- Holds two small motors between two circuit boards in a flapping-wing robot, and anchors two wing springs. 20 a year.
- Datum: z = 0 at the motors' front faces, midway between them and between the boards.
- Motors: 6 diameter, 20 long toward -z, nose 4.5 diameter; axes at x ±4.0. Each must slide 0.15 mm either way along x to set its gear mesh, then stay put. They run warm and need air on at least half their length.
- Boards: inner faces at y ±6. Screws of 1.6 mm enter 3.2 mm from both, at x 0, z -2.4 and -8.4.
- Dowels of 1 mm stand 2.2 mm out of the +y board at x 0, z -0.2 and -10.6.
- Spring legs, 0.8 by 0.4 wire, run along x at z -2.7: the right one at y -2.45, the left at y +2.45, each ending at x ±7.0. Each brings 18.9 N mm, reversing at 30 Hz.
- Pinions turn from z 3.5 on; the spring coils begin at x ±14.6.

The motors' sliding decides the shape: each seat is a slot, 6.1 wide and 6.4 long, closed in front by a 0.9 mm lip that stops the motor's face. Epoxy fixes it once the mesh is right. The sleeves are only 7.3 mm long including the lip, so about two thirds of each motor lie in the air.

A central web, 3.2 thick, spans the boards and takes screws and dowels. Between the slots it thins to 1.6. A pilot drilled through would leave 0.16 mm of wall there, so the 1.3 mm pilots stop at 4 deep, with 0.7 left.

Each spring leg is bonded in a 6.1 mm deep hole in an arm that is 2.8 mm square at its end. The leg's moment bends it to 18.9 × 6 / 2.8³ = 5 N/mm², in the plane of the layers.

I print it in ABS, front face down, since PLA would soften sooner beside a warm motor. The arms' undersides then slope at 45 degrees and carry themselves. Seats and holes are finished in a jig.

CAD program (FreeCAD, mm):

```python
"""Motor mount. Two motor sleeves on a web that stands between the boards; z = 0 at the motors' front faces, +y on the driver board."""

import FreeCAD as App
import Part
from FreeCAD import Vector
from math import cos, radians

SHAFT_X = 17.5  # stroke axes from the centre line
BOARD_T = 0.8
BOARD_GAP = 12
MOUNT_SCREWS_Z = (25.5, 31.5)
DOWEL_D, DOWEL_L = 1, 3
DOWEL_SEAT_D = DOWEL_D + 0.05  # bond line; each dowel is bonded in the jig that holds its piece by the bores
MOUNT_DOWELS_Z = (23.3, 33.7)
SCREW_L = 4
PILOT_D = 1.3
MODULE = 0.3
HELIX = 12  # right hand on the pinion, left on the gear, so that each tooth takes over well before the last lets go
TRANSVERSE_MODULE = MODULE / cos(radians(HELIX))
PINION_TEETH, GEAR_TEETH = 6, 82
CENTRES = TRANSVERSE_MODULE * (PINION_TEETH + GEAR_TEETH) / 2
MOTOR_D = 6
MOTOR_FACE_Z = 33.9
MOTOR_NOSE_D = 4.5
MOTOR_X = SHAFT_X - CENTRES
MOUNT_Z = (24, 34.8)
SLEEVE_Z = 27.5  # where the motors' sleeves begin; two thirds of each motor lie bare in the wings' draught
HEEL_Z, HEEL_H = 22.1, 2.8  # the web's heel, for the inner dowel
MOUNT_WALL = 0.9
MOTOR_SEAT_D = MOTOR_D + 0.1  # bond line
MESH_TRAVEL = 0.15  # each way
MOUNT_LIP_HOLE = MOTOR_NOSE_D + 0.2
MOUNT_WEB = 3.2
ARM_X, ARM_W, ARM_T = 13, 2.8, 2.8  # the arms that anchor the springs
ANCHOR_D, ANCHOR_DEPTH = 0.95, 6.1
LEAD_IN = 0.3
TOE_H = DOWEL_L - BOARD_T
SPRING_R, SPRING_Z = 2.45, 31.2  # the height is that of the mount's leg


def post_face(side):
    """The web's end face on a board, looking into it: 1 on the driver board (+y), -1 on the controller board (-y)."""
    return Vector(0, side * BOARD_GAP / 2, 0), Vector(0, -side, 0)


def spring_anchors():
    """Mouth and direction of the hole in each of the mount's arms."""
    return [(Vector(side * ARM_X, -side * SPRING_R, SPRING_Z - MOTOR_FACE_Z), Vector(-side, 0, 0)) for side in (-1, 1)]


def slot(x, width, z):
    """Outline around a motor's axis at x, drawn out along x by the mesh travel."""
    r = width / 2
    a, b = x - MESH_TRAVEL, x + MESH_TRAVEL
    return Part.Wire([
        Part.LineSegment(Vector(a, -r, z), Vector(b, -r, z)).toShape(),
        Part.Arc(Vector(b, -r, z), Vector(b + r, 0, z), Vector(b, r, z)).toShape(),
        Part.LineSegment(Vector(b, r, z), Vector(a, r, z)).toShape(),
        Part.Arc(Vector(a, r, z), Vector(a - r, 0, z), Vector(a, -r, z)).toShape(),
    ])


def prism(points, direction):
    """Solid from a closed outline of points."""
    return Part.Face(Part.makePolygon(points + points[:1])).extrude(direction)


low, high, sleeve, heel, leg = (z - MOTOR_FACE_Z for z in (*MOUNT_Z, SLEEVE_Z, HEEL_Z, SPRING_Z))

outline = [(-BOARD_GAP / 2, high), (-BOARD_GAP / 2, low), (BOARD_GAP / 2 - HEEL_H, low), (BOARD_GAP / 2 - HEEL_H, heel), (BOARD_GAP / 2, heel), (BOARD_GAP / 2, high)]
web = prism([Vector(-MOUNT_WEB / 2, y, z) for y, z in outline], Vector(MOUNT_WEB, 0, 0))

sleeves = [Part.Face(slot(x, MOTOR_SEAT_D + 2 * MOUNT_WALL, sleeve)).extrude(Vector(0, 0, high - sleeve)) for x in (-MOTOR_X, MOTOR_X)]

under, over = leg - ARM_T / 2, leg + ARM_T / 2
outline = [(MOTOR_X, under), (ARM_X, under), (ARM_X, over), (ARM_X + over - high, high), (MOTOR_X, high)]
arm = prism([Vector(x, -SPRING_R - ARM_W / 2, z) for x, z in outline], Vector(0, ARM_W, 0))
arms = [arm, arm.rotated(Vector(0, 0, 0), Vector(0, 0, 1), 180)]

mount = web.multiFuse(sleeves + arms).removeSplitter()

for x in (-MOTOR_X, MOTOR_X):
    for width, depth in ((MOTOR_SEAT_D, low), (MOUNT_LIP_HOLE, high)):  # motor seats and the openings in their lips
        mount = mount.cut(Part.Face(slot(x, width, 0)).extrude(Vector(0, 0, depth)))
    # lead-ins
    mount = mount.cut(Part.makeLoft([slot(x, MOTOR_SEAT_D + 2 * LEAD_IN, sleeve), slot(x, MOTOR_SEAT_D, sleeve + LEAD_IN)], True, True))

for side in (1, -1):
    face, way = post_face(side)
    for z in MOUNT_SCREWS_Z:
        mount = mount.cut(Part.makeCylinder(PILOT_D / 2, SCREW_L, face + Vector(0, 0, z - MOTOR_FACE_Z), way))

face, way = post_face(1)
for z in MOUNT_DOWELS_Z:
    mount = mount.cut(Part.makeCylinder(DOWEL_SEAT_D / 2, TOE_H, face + Vector(0, 0, z - MOTOR_FACE_Z), way))

for mouth, way in spring_anchors():
    mount = mount.cut(Part.makeCylinder(ANCHOR_D / 2, ANCHOR_DEPTH, mouth, way))
    mount = mount.cut(Part.makeCone(ANCHOR_D / 2 + LEAD_IN, ANCHOR_D / 2, LEAD_IN, mouth, way))

result = mount.removeSplitter()
Part.show(result)
```
